A rocker carries the drive wheel and front castor on each side of a small lifter. Your part is the pin on which it turns, a few degrees each way.

Measure along the pin from the inside of the outer rail. A 10 mm plate lies against that rail, with a 12 mm reamed hole. The inner wall's face is at 140 mm; it is 3 mm thick and has a 6.6 mm hole on the axis. The rocker turns on two dry plain bushes of 12 mm bore, each 12 mm long with its flange. The flanges' outer faces are at 35 and 71 mm. The drive wheel's middle is at 18 mm, and it carries about two fifths of the load. The castor carries the rest, at 53 mm when it runs straight and at 30 mm when it trails outward. The pin must also hold the rocker sideways, with a little play.

Pin, rocker and plate are put together on the bench, then go up between rail and wall as one. Steady load is 800 N, and twice that when a wheel drops off an edge. Indoor use; 400 a year.

The bushes set a 12 mm journal, so the question is whether that is strong enough. At worst the castor trails outward and the load acts at 25 mm, outside both bushes. The one at 41 mm then takes 1327 N, and the one at 65 mm pulls back 527 N. With supports at 5 and 140 mm, the moment peaks at 24.5 N·m. On 12 mm that is 144 MPa, and 289 when doubled. C45 takes this.

The pin is turned from 16 mm bright bar. The bar's own surface stays from 71 mm to the inner wall, so only the journal is cut, at 11.96 mm to slide in plate and bushes. The step at 71 mm stops the rocker on one side. On the other, a standard circlip in an 11.5 mm groove leaves 0.2 mm of play.

The inner end has an M6 thread 15 mm deep, for a screw through the wall. The outer end stops 1 mm short of the rail, so the pin can't jam between the two. Blackening is enough indoors.

The model, in build123d:

```python
"""Pivot pin."""

import math
from typing import NamedTuple
from build123d import *

DOWN = (0, 0, -1)
PITCH = {3: 0.5, 4: 0.7, 5: 0.8, 6: 1, 8: 1.25}  # ISO coarse threads
TAP_DRILL = {3: 2.5, 4: 3.3, 5: 4.2, 6: 5, 8: 6.8}
LEAD_IN = 0.5
HALF_WIDTH = 250
CHASSIS_T = 3
RAIL_INSIDE = HALF_WIDTH - CHASSIS_T
BAY_HALF = 104  # from the lifter's middle to the inner wall's far face
CARRIER_Z, CARRIER_W = 36, 34  # the rocker's outer face, from the rail, and its width
GEARBOX_Z = CARRIER_Z + CARRIER_W
SLIP = 0.02  # off the journal's radius, to slide in plate and bushes
PIVOT_D = 12
PIVOT_BODY = 16
PIVOT_BUSH = (14, 12, 20, 1)  # outside, length, flange and its thickness
PIVOT_CLIP = (11.5, 1.1, 1)  # DIN 471 for a shaft of 12: groove, its width, the clip's thickness
PIVOT_END, PIVOT_PLAY = RAIL_INSIDE - BAY_HALF - CHASSIS_T, 0.2


class Drilling(NamedTuple):
    at: tuple
    along: tuple
    d: float
    depth: float
    thread: int = 0
    thread_depth: float = 0
    countersink: float = 0
    point: float = 0


def tapped(points, along, size, depth, through=False):
    """A blind hole is drilled three pitches deeper than its thread."""
    return [Drilling(p, along, TAP_DRILL[size], depth if through else depth + 3 * PITCH[size], size, depth) for p in points]


def drill(holes):
    """Takes the holes out of the part that is being built."""
    tools = []
    for hole in holes:
        mouth = Plane(hole.at, z_dir=hole.along)
        if hole.depth > hole.thread_depth:
            tools.append(Solid.make_cylinder(hole.d / 2, hole.depth, mouth))
        if hole.thread:
            tools.append(Solid.make_cylinder(hole.thread / 2, hole.thread_depth, mouth))
        if hole.point:
            tools.append(Solid.make_cone(hole.d / 2, 0, hole.d / 2 / math.tan(math.radians(hole.point / 2)), mouth.offset(hole.depth)))
        if hole.countersink:
            tools.append(Solid.make_cone(hole.countersink / 2, hole.d / 2, (hole.countersink - hole.d) / 2, mouth))
    add(tools, mode=Mode.SUBTRACT)


def outline(corners):
    """A face through corners (x, y), or (x, y, radius) where they are rounded."""
    face = Face(Wire.make_polygon([c[:2] for c in corners]))
    if face.normal_at().Z < 0:
        face = Face(Wire.make_polygon([c[:2] for c in reversed(corners)]))
    for x, y, radius in (c for c in corners if len(c) == 3):
        face = face.fillet_2d(radius, [face.vertices().sort_by_distance((x, y, 0))[0]])
    return face


def turned(profile):
    """A solid of revolution about z through corners (radius, z)."""
    return Solid.revolve(Plane.XZ * outline(profile), 360, Axis.Z)


def ring(bore, outside, low, high):
    with BuildPart() as part:
        add(turned([(bore / 2, low), (outside / 2, low), (outside / 2, high), (bore / 2, high)]))
    return part.part


def chamfered(d, low, high):
    """The outside of a round with a lead-in at each end."""
    return [(d / 2 - LEAD_IN, low), (d / 2, low + LEAD_IN), (d / 2, high - LEAD_IN), (d / 2 - LEAD_IN, high)]


PIVOT_START, PIVOT_SHOULDER = 1, GEARBOX_Z + PIVOT_BUSH[3]
PIVOT_GROOVE_Z = CARRIER_Z - PIVOT_BUSH[3] - PIVOT_PLAY - PIVOT_CLIP[1]
PIVOT_PROFILE = [*chamfered(PIVOT_D - 2 * SLIP, PIVOT_START, 0)[:2], (PIVOT_D / 2 - SLIP, PIVOT_SHOULDER), (PIVOT_BODY / 2, PIVOT_SHOULDER), *chamfered(PIVOT_BODY, 0, PIVOT_END)[2:]]
PIVOT_HOLE = tapped([(0, 0, PIVOT_END)], DOWN, 6, 15)

with BuildPart() as pin:
    add(turned([(0, PIVOT_START), *PIVOT_PROFILE, (0, PIVOT_END)]))
    add(ring(PIVOT_CLIP[0], PIVOT_BODY, PIVOT_GROOVE_Z, PIVOT_GROOVE_Z + PIVOT_CLIP[1]), mode=Mode.SUBTRACT)
    drill(PIVOT_HOLE)

result = pin.part
```
